Upper shell of a window cleaning robot, seen and handled by the user. Datum: body centre on the glass; x right, y forward, z up; mm.

- Base: seam at z 26; R69 ends about y ±74, waist x ±66. Its lip stands 2.5 high, 1.0 to 1.8 inside the outline.
- Screws from below, 2.9: (±52.4, ±104.3) at z 42; (-57.5, 45) and (57.5, -45) at z 56.
- Fan motor: terminals reach z 89 near the centre.
- Panel board: top at z 69; 2.2 screws at (±14, 49), (±18.5, 80). It carries a receiver and three lamps under the lens, the lamps at y 86.3, x 0 and ±9.5.
- Lens: 1.5 thick, y 41 to 97, 39 to 59 wide.
- Button: 14.6 across at y 53, stopped at z 81 by a 17.6 flange; a 1.6 wide key at its rear.
- Speaker: 20 across at y 111.6, front at z 62.
- Side trims: 1.2 thick, each with four tabs 6 long and 3.5 deep at y ±78 and ±112. Air ports: 52 x 16, z 62 to 78.
- Battery pad: pressed down to z 66.7 at y -77.5.
- Rear: 5.6 square cord sleeve at z 36, y -129.4; 5 rope below, whose turn round its anchor pin rises to z 29.
- 50,000 a year.

The fan motor fixes the height. A crown of radius 300 mm with its top at z 92 and a 1.8 mm wall leaves about 1 mm over the terminals.

At 50,000 a year I mould it in ABS and paint it. The side wall has 1° of draft. The bosses, ribs and seats inside hang from the roof, so the core forms them in one draw. The six long screw bosses are tied to the side wall by ribs.

The crown steps down 7 mm to the shoulders. The trims lie on that step in a bed 1.3 mm deep, which leaves 0.1 mm for adhesive. The lens has a recess 1.6 mm deep for the same reason.

Two sunk patches carry dimples 2.3 mm across. Over the speaker, five of them become through holes, so the sound needs no separate grille. A 14.5 mm notch at the rear lets the cord out, and a 7 mm slot in its floor makes room for the rope below.

CAD program (CadQuery, mm):

```python
"""Cover."""

import cadquery as cq
from math import atan2, cos, degrees, hypot, radians, sin, sqrt, tan

DISC_Y = 74  # centre of each round end from the middle
WALL = 1.8
INNER_WALL = 1.5
DRAFT = 1
RIB_DRAFT = 0.6
PLAY = 0.1
HEIGHT = 92
SHELL_R = 69
WAIST_X = 66
SEAM_Z = 26  # cover on base
LIP_H = 2.5
EDGE_R = 1.2
DOME_R = 300  # the crown is part of a sphere
DOME_Z = HEIGHT - DOME_R
STEP = 7  # crown over the shoulders
CROWN_X = 52.4  # upper edge of the step, in the middle
STRIP_W = 4  # the step's slope, seen from above
STEP_TILT = 26.5  # of the plane in which each edge of the crown lies
FLANK_AXIS = (-35, 68)  # each shoulder falls to the waist along a cone about this line
FLANK_R, FLANK_Z, FLANK_ANGLE = 99.4, 78, 27.5
TRIM_T = 1.2
TRIM_BED = TRIM_T + PLAY
TRIM_LOW_Z, TRIM_END = 50, (69, 69)  # the trim's lower edge: an arc to this y and z
TAB_Y, TAB_L, TAB_H = (78, 112), 6, 3.5
PORT_W = 52
PORT_Z = (62, 78)
PORT_R = (10, 2.5)  # lower and upper corners
PORT_BACK_X = 49.5
LENS_REAR, LENS_CORNER, LENS_APEX = (19.5, 41), (29.5, 88.3), 97
LENS_T, LENS_GAP, LENS_BEVEL = 1.5, 0.2, 0.7
LENS_BED = LENS_T + PLAY
PANEL_WINDOW = (26, 22, 79.5)  # width, length and y of the opening under the lens
BUTTON_Y = 53
BUTTON_D = 14.6
BUTTON_STOP_Z = 81
BUTTON_FLANGE_D = 17.6
BUTTON_KEY = 1.6
PATCH_TIP, PATCH_APEX, PATCH_END, PATCH_CORNER_R = (33, 93), 103, (15.8, 124.5), 4
PATCH_DEPTH, PATCH_BEVEL = 0.9, 50
DIMPLE_D, DIMPLE_DEPTH, DIMPLE_PITCH, DIMPLE_ROW, DIMPLE_Y = 2.3, 0.45, 5, 2.4, 121.2
DIMPLE_COUNTS = (5, 6, 7, 8, 9, 8, 9, 10)  # in each row; a last row has two in each tip
SOUND_D, SOUND_Y = 2.3, DIMPLE_Y - 4 * DIMPLE_ROW
NOTCH_W, NOTCH_Y, NOTCH_EDGE_R = 14.5, -130, 1
CORD_Z = 36
SLEEVE_NECK = 5.6
SLEEVE_Y = -129.4
ROPE_SLOT = 7
PILOT = 2.3
BOSS_D = 5.8
SMALL_PILOT = 1.75
SMALL_BOSS_D = 4.6
SHELL_SCREWS = [(52.4, 104.3, 42), (-52.4, 104.3, 42), (-57.5, 45, 56)]  # x, y, and z where cover meets base
BOARD_T = 1.6
PANEL_Z = 67.4
PANEL_TOP = PANEL_Z + BOARD_T
PANEL_POSTS = [(14, 49), (-14, 49), (18.5, 80), (-18.5, 80)]
CELL_D = 15
PACK_Y = -77.5
PACK_Z = 48.3
PAD_L = 34
FOAM_SQUEEZED = 3.4
PRESS_RIB_X = 13
SPEAKER_D = 20
SPEAKER_Z = 62
OVER = 120  # above everything


def lean(height, angle=DRAFT):
    return abs(height) * tan(radians(angle))


def polar(radius, angle):
    return radius * cos(radians(angle)), radius * sin(radians(angle))


def both_ends(points):
    """The points of the front half, and the same half a turn round."""
    return [*points, *((-x, -y, *rest) for x, y, *rest in points)]


def half_turn(body):
    return body.rotate((0, 0, 0), (0, 0, 1), 180)


def outward(x, y):
    """The direction from a point to the nearest part of the side wall."""
    return degrees(atan2(y - max(-DISC_Y, min(DISC_Y, y)), x))


def dome_z(x, y, depth=0):
    return DOME_Z + sqrt((DOME_R - depth) ** 2 - x * x - y * y)


def peg(x, y, d, wide, narrow, angle=RIB_DRAFT):
    """A round boss or core of diameter d at z = narrow that thickens toward z = wide."""
    return cq.Solid.makeCone(
        d / 2 + lean(narrow - wide, angle),
        d / 2,
        abs(narrow - wide),
        cq.Vector(x, y, wide),
        cq.Vector(0, 0, 1 if narrow > wide else -1),
    )


def rod(x, y, d, low, high):
    return cq.Solid.makeCylinder(d / 2, high - low, cq.Vector(x, y, low), cq.Vector(0, 0, 1))


def slab(x0, x1, y0, y1, wide, narrow, angle=RIB_DRAFT):
    """A rib or pocket that spans x0 to x1 and y0 to y1 at z = wide and tapers toward z = narrow."""
    return (
        cq.Workplane("XY", origin=((x0 + x1) / 2, (y0 + y1) / 2, wide))
        .rect(abs(x1 - x0), abs(y1 - y0))
        .extrude(narrow - wide, taper=angle)
    )


def pilot(x, y, d, mouth, end):
    """The drafted hole of a thread-forming screw, with its lead-in; d holds two diameters down."""
    way = 1 if end > mouth else -1
    lead_in = cq.Solid.makeCone(d / 2 + 0.5, d / 2 - 0.1, 0.6, cq.Vector(x, y, mouth - 0.1 * way), cq.Vector(0, 0, way))
    core = peg(x, y, d - 2 * lean(abs(end - mouth) - 2 * d, RIB_DRAFT), mouth, end)
    return cq.Workplane(obj=core).union(lead_in)


def shell_plan(inset, z):
    """Two round ends and a shallow waist between them."""
    waist_r = (DISC_Y**2 + WAIST_X**2 - SHELL_R**2) / (2 * (SHELL_R - WAIST_X))
    x, y = polar(SHELL_R - inset, -degrees(atan2(DISC_Y, WAIST_X + waist_r)))
    end_y = DISC_Y + SHELL_R - inset
    return (
        cq.Workplane("XY", origin=(0, 0, z))
        .moveTo(x, DISC_Y + y)
        .threePointArc((0, end_y), (-x, DISC_Y + y))
        .threePointArc((inset - WAIST_X, 0), (-x, -DISC_Y - y))
        .threePointArc((0, -end_y), (x, -DISC_Y - y))
        .threePointArc((WAIST_X - inset, 0), (x, DISC_Y + y))
        .close()
    )


def hull(inset, below=0):
    """All that the cover's drafted side wall encloses."""
    return shell_plan(inset - lean(below), SEAM_Z - below).extrude(OVER - SEAM_Z + below, taper=DRAFT)


def dome(depth):
    return cq.Workplane("XY").sphere(DOME_R - depth).rotate((0, 0, 0), (0, 1, 0), 90).translate((0, 0, DOME_Z))


def step_cone(depth):
    """All that lies inside the right-hand step: a cone about a tilted axis through the dome's centre."""
    axis = cq.Vector(cos(radians(STEP_TILT)), 0, -sin(radians(STEP_TILT)))
    edges = [cq.Vector(x, 0, dome_z(x, 0, down) - DOME_Z) for x, down in ((CROWN_X, 0), (CROWN_X + STRIP_W, STEP))]
    (a0, r0), (a1, r1) = ((edge.dot(axis), edge.cross(axis).Length) for edge in edges)
    slope = (r1 - r0) / (a1 - a0)
    start, end = (r0 + slope * (a - a0) - depth * hypot(1, slope) for a in (-DOME_R, 0))
    base = cq.Plane(cq.Vector(0, 0, DOME_Z) - axis * DOME_R, (0, 1, 0), axis)
    return cq.Solid.makeCone(start, end, DOME_R).moved(cq.Location(base))


def crown_core(depth):
    """All that lies between the two steps."""
    return (
        cq.Workplane("XY")
        .box(SHELL_R + 10, 2 * (DISC_Y + SHELL_R) + 10, HEIGHT + 2, centered=(False, True, False))
        .intersect(step_cone(depth))
        .mirror("YZ", union=True)
    )


def lobes(depth):
    """All that lies inside the four flanks, along which the shoulders fall to the waist."""
    foot = FLANK_R + lean(FLANK_Z, FLANK_ANGLE) - depth / cos(radians(FLANK_ANGLE))
    right, left = (
        cq.Solid.makeCone(foot, foot - lean(OVER, FLANK_ANGLE), OVER).moved(
            cq.Location(cq.Plane((side * FLANK_AXIS[0], FLANK_AXIS[1], 0), (-side, 0, 0), (0, 0, 1)))
        )
        for side in (1, -1)
    )
    front = cq.Workplane("XY", origin=(0, 10, 0)).box(4 * SHELL_R, 4 * DISC_Y, 3 * OVER, centered=(True, False, True))
    pair = cq.Workplane(obj=right).intersect(left).intersect(front)
    return [pair, half_turn(pair)]


def trim_zone(grow):
    """Where the side trims wrap over the cover's wall."""
    y, z = TRIM_END
    radius = (y * y + (z - TRIM_LOW_Z) ** 2) / (2 * (z - TRIM_LOW_Z))
    return cq.Workplane("YZ", origin=(-2 * SHELL_R, 0, TRIM_LOW_Z + radius)).circle(radius + grow).extrude(4 * SHELL_R)


def skin(depth, bed, edge_r=0, below=0):
    """The body above the seam, at that depth under its surface, and set back by bed where the trims lie."""
    walls = hull(depth, below)
    body = dome(depth).intersect(crown_core(depth + bed))
    for lobe in lobes(depth + bed):
        body = body.union(dome(STEP + depth).intersect(lobe))
    body = body.intersect(walls)
    if edge_r:
        wall = walls.val().Shells()[0]
        body = (
            body.faces("%SPHERE")
            .edges()
            .filter(lambda e: cq.Vertex.makeVertex(*e.positionAt(0.5).toTuple()).distance(wall) < 0.01)
            .fillet(edge_r)
        )
    if bed:
        body = body.cut(trim_zone(depth).cut(hull(depth + bed)))
    return body


def lens_plan(grow, z):
    (x0, y0), (x1, y1) = LENS_REAR, LENS_CORNER
    outline = (
        cq.Workplane("XY", origin=(0, 0, z))
        .moveTo(-x1, y1)
        .lineTo(-x0, y0)
        .lineTo(x0, y0)
        .lineTo(x1, y1)
        .threePointArc((0, LENS_APEX), (-x1, y1))
        .close()
    )
    plan = cq.Face.makeFromWires(outline.val())
    plan = plan.fillet2D(0.8, plan.Vertices())
    return cq.Workplane(obj=plan.outerWire()).toPending().offset2D(grow)


def patch_cutter():
    """The front patch's bevelled rim, standing on the plane through its four corners."""
    tip, end, apex = (cq.Vector(x, y, dome_z(x, y)) for x, y in (PATCH_TIP, PATCH_END, (0, PATCH_APEX)))
    seat = cq.Plane((0, tip.y, tip.z + 0.3), (1, 0, 0), cq.Vector(1, 0, 0).cross(end - tip))
    (x0, _, _), (x1, y1, _), (_, y2, rise) = (seat.toLocalCoords(p).toTuple() for p in (tip, end, apex))
    sag, run = y2 + lean(rise, PATCH_BEVEL), 0.35  # the sides run on past the tips by this share
    radius = (x0 * x0 + sag * sag) / (2 * sag)
    back = (x0 + run * (x0 - x1), -run * y1)
    outline = (
        cq.Workplane("XY", origin=(0, 0, 3))
        .polyline([(-back[0], back[1]), back, (x1, y1), (-x1, y1)])
        .close()
    )
    plan = cq.Face.makeFromWires(outline.val())
    plan = plan.fillet2D(PATCH_CORNER_R, [v for v in plan.Vertices() if v.Center().y > 0])
    hollow = peg(0, sag - radius, 2 * (radius - lean(4, PATCH_BEVEL)), -3, 4, PATCH_BEVEL)
    rim = (
        cq.Workplane(obj=plan.outerWire())
        .toPending()
        .offset2D(lean(3, PATCH_BEVEL), "intersection")
        .extrude(-4.8, taper=PATCH_BEVEL)
        .cut(hollow)
    )
    return cq.Workplane(obj=rim.val().moved(cq.Location(seat)))


def patch_backing():
    (x0, y0), (x1, y1) = PATCH_TIP, PATCH_END
    return (
        cq.Workplane("XY", origin=(0, 0, SEAM_Z))
        .polyline([(-x0, y0), (x0, y0), (x1, y1), (-x1, y1)])
        .close()
        .extrude(OVER - SEAM_Z)
        .cut(dome(WALL + PATCH_DEPTH))
    )


def notch_plan(width, head_y, z):
    """A round-headed slot that is open to the rear."""
    return cq.Workplane("XY", origin=(0, head_y - 20, z)).slot2D(40, width, 90)


def on_notch_rim(edge):
    """Whether an edge lies where the notch meets the cover's outer surface."""
    box = edge.BoundingBox()
    return (
        box.zmax > CORD_Z
        and box.ymax < NOTCH_Y + 2 * WALL
        and max(-box.xmin, box.xmax) < NOTCH_W / 2 + WALL
        and box.ylen > 0.1  # not the lines between the notch's flat sides and its round head
    )


def port_tunnel(grow):
    """The right-hand exhaust port's outline, run along x."""
    return (
        cq.Workplane("YZ", origin=(PORT_BACK_X - 5, 0, sum(PORT_Z) / 2))
        .rect(PORT_W + 2 * grow, PORT_Z[1] - PORT_Z[0] + 2 * grow)
        .extrude(SHELL_R - PORT_BACK_X + 5)
        .edges("|X and <Z")
        .fillet(PORT_R[0] + grow)
        .edges("|X and >Z")
        .fillet(PORT_R[1] + grow)
    )


def dimple_places():
    """The front patch's grid; five of its places are the sound holes."""
    places = [((k - (count - 1) / 2) * DIMPLE_PITCH, DIMPLE_Y - row * DIMPLE_ROW) for row, count in enumerate(DIMPLE_COUNTS) for k in range(count)]
    return places + [(k * DIMPLE_PITCH, DIMPLE_Y - len(DIMPLE_COUNTS) * DIMPLE_ROW) for k in (-5, -4, 4, 5)]


def sound_places():
    return [(x, y) for x, y in dimple_places() if hypot(x, y - SOUND_Y) < 0.8 * DIMPLE_PITCH]


def dimple(x, y):
    radius = (DIMPLE_D**2 / 4 + DIMPLE_DEPTH**2) / (2 * DIMPLE_DEPTH)
    out = cq.Vector(x, y, dome_z(x, y, PATCH_DEPTH) - DOME_Z).normalized()
    centre = cq.Vector(0, 0, DOME_Z) + out * (DOME_R - PATCH_DEPTH - DIMPLE_DEPTH + radius)
    return cq.Solid.makeSphere(radius, centre, out, -90, 90, 360)


def tab_places():
    """Where the right-hand trim's tabs leave its lower edge: x, y, z and the edge's turn."""
    tilt = radians(STEP_TILT)
    x = CROWN_X + STRIP_W - TRIM_T / 2 - PLAY
    z = dome_z(x, 0, STEP) - DOME_Z
    along, out = x * cos(tilt) - z * sin(tilt), x * sin(tilt) + z * cos(tilt)
    places = []
    for y in (*TAB_Y, *(-y for y in TAB_Y)):
        rise = sqrt(out * out - y * y)
        x = along * cos(tilt) + rise * sin(tilt)
        turn = degrees(atan2(y * sin(tilt), rise))
        places.append(cq.Location(cq.Vector(x, y, dome_z(x, y, STEP)), cq.Vector(0, 0, 1), turn))
    return places


def cover_room():
    """The hollow of the cover, less what thickens or hangs from its roof."""
    room = skin(WALL, TRIM_BED - 0.2, below=1)
    room = room.cut(lens_plan(WALL, SEAM_Z).extrude(OVER - SEAM_Z).cut(dome(LENS_BED + INNER_WALL)))  # floor of the lens's recess
    backing = patch_backing()
    room = room.cut(backing).cut(half_turn(backing))
    top = lean(OVER - SEAM_Z + 2) + WALL
    room = room.cut(notch_plan(NOTCH_W + 2 * top, NOTCH_Y + top, OVER).extrude(SEAM_Z - 2 - OVER, taper=DRAFT))
    for x, y, z in both_ends(SHELL_SCREWS):  # bosses, each tied to the wall
        tie = slab(2, 12, -0.85, 0.85, z + 30, z + 1).rotate((0, 0, 0), (0, 0, 1), outward(x, y)).translate((x, y, 0))
        room = room.cut(peg(x, y, BOSS_D, HEIGHT, z)).cut(tie)
    for x, y in PANEL_POSTS:
        room = room.cut(peg(x, y, SMALL_BOSS_D, HEIGHT, PANEL_TOP))
    room = room.cut(peg(0, BUTTON_Y, BUTTON_FLANGE_D + 0.4, HEIGHT, BUTTON_STOP_Z))  # the button's guide
    room = room.cut(peg(0, SOUND_Y, SPEAKER_D + 2.4, HEIGHT, SPEAKER_Z - 1.5))  # the speaker's seat
    bore = peg(0, SOUND_Y, SPEAKER_D - 0.8 - 2 * lean(HEIGHT - SPEAKER_Z, RIB_DRAFT), SPEAKER_Z - 1, HEIGHT)
    room = room.union(dome(WALL + PATCH_DEPTH).intersect(bore))
    room = room.union(cq.Workplane(obj=rod(0, SOUND_Y, SPEAKER_D + 2 * PLAY, SPEAKER_Z - 2, SPEAKER_Z)))
    for x in (PRESS_RIB_X, -PRESS_RIB_X):  # ribs that hold the battery down
        room = room.cut(slab(x - 0.75, x + 0.75, PACK_Y - PAD_L / 2 + 2, PACK_Y + PAD_L / 2 - 2, HEIGHT, PACK_Z + CELL_D + FOAM_SQUEEZED))
    return room


def lip_ring(outer, inner, low, high):
    """The step by which the cover sits on the base; it stops short of the notch."""
    return (
        shell_plan(outer, low)
        .extrude(high - low)
        .cut(shell_plan(inner, low).extrude(high - low))
        .cut(cq.Workplane("XY", origin=(0, NOTCH_Y, low)).box(NOTCH_W + 2 * WALL + 2 * outer, 40, 20))
    )


def sleeve_gate():
    """The opening in the notch's wall that takes the cord sleeve's neck."""
    half = SLEEVE_NECK / 2 + lean(CORD_Z - SEAM_Z + 1, RIB_DRAFT)
    return slab(-half, half, SLEEVE_Y - 3, SLEEVE_Y + 3, SEAM_Z - 1, CORD_Z + SLEEVE_NECK / 2)


def tab_slots():
    slot = cq.Workplane("XY", origin=(0, 0, -TAB_H - 1.5)).box(
        TRIM_T + 2 * PLAY, TAB_L + 0.4, TAB_H + 4, centered=(True, True, False)
    )
    return cq.Workplane(obj=cq.Compound.makeCompound([slot.val().moved(place) for place in tab_places()]))


cover = skin(0, TRIM_BED, EDGE_R)
cover = cover.cut(cover_room())
cover = cover.cut(lip_ring(WALL / 2, WALL + 0.5, SEAM_Z - 1, SEAM_Z + LIP_H + 0.3))

# notch for cord and rope, with a shelf that covers the rope's anchor
top = lean(OVER - SEAM_Z - WALL)
cover = cover.cut(notch_plan(NOTCH_W + 2 * top, NOTCH_Y + top, OVER).extrude(SEAM_Z + WALL - OVER, taper=DRAFT))
cover = cover.edges().filter(on_notch_rim).fillet(NOTCH_EDGE_R)
cover = cover.cut(notch_plan(ROPE_SLOT, NOTCH_Y + 0.2, SEAM_Z - 1).extrude(WALL + 1.5))
cover = cover.cut(sleeve_gate())

# recess of the lens, with openings for lamps, receiver and button
cover = cover.cut(lens_plan(LENS_GAP, PANEL_Z).extrude(OVER - PANEL_Z).cut(dome(LENS_BED)))
crown = max(cover.faces("%SPHERE").vals(), key=lambda face: face.Area())
cover = cover.newObject(crown.innerWires()[0].Edges()).chamfer(LENS_BEVEL)
window = (
    cq.Workplane("XY", origin=(0, PANEL_WINDOW[2], PANEL_TOP))
    .rect(*PANEL_WINDOW[:2])
    .extrude(HEIGHT - PANEL_TOP)
    .edges("|Z")
    .fillet(3)
)
cover = cover.cut(window)
cover = cover.cut(peg(0, BUTTON_Y, BUTTON_D + 0.4, BUTTON_STOP_Z - 1, HEIGHT))
cover = cover.cut(
    cq.Workplane("XY", origin=(0, BUTTON_Y - BUTTON_D / 2, BUTTON_STOP_Z)).box(BUTTON_KEY + 0.4, 6, 4.6)
)

# sunk patches with their dimples
patch = patch_cutter().cut(dome(PATCH_DEPTH))
cover = cover.cut(patch).cut(half_turn(patch))
sounds = sound_places()
cover = cover.cut(cq.Compound.makeCompound([dimple(x, y) for x, y in both_ends(dimple_places()) if (x, y) not in sounds]))
cover = cover.cut(cq.Compound.makeCompound([rod(x, y, SOUND_D, SPEAKER_Z, HEIGHT) for x, y in sounds]))

# exhaust ports, slots for the trims' tabs, and pilot holes
for opening in (port_tunnel(PLAY), tab_slots()):
    cover = cover.cut(opening).cut(half_turn(opening))
for x, y, z in both_ends(SHELL_SCREWS):
    cover = cover.cut(pilot(x, y, PILOT, z, dome_z(x, y, STEP + WALL + 0.6)))
for x, y in PANEL_POSTS:
    cover = cover.cut(pilot(x, y, SMALL_PILOT, PANEL_TOP, dome_z(x, y, LENS_BED + INNER_WALL + 0.3)))

result = cover
```
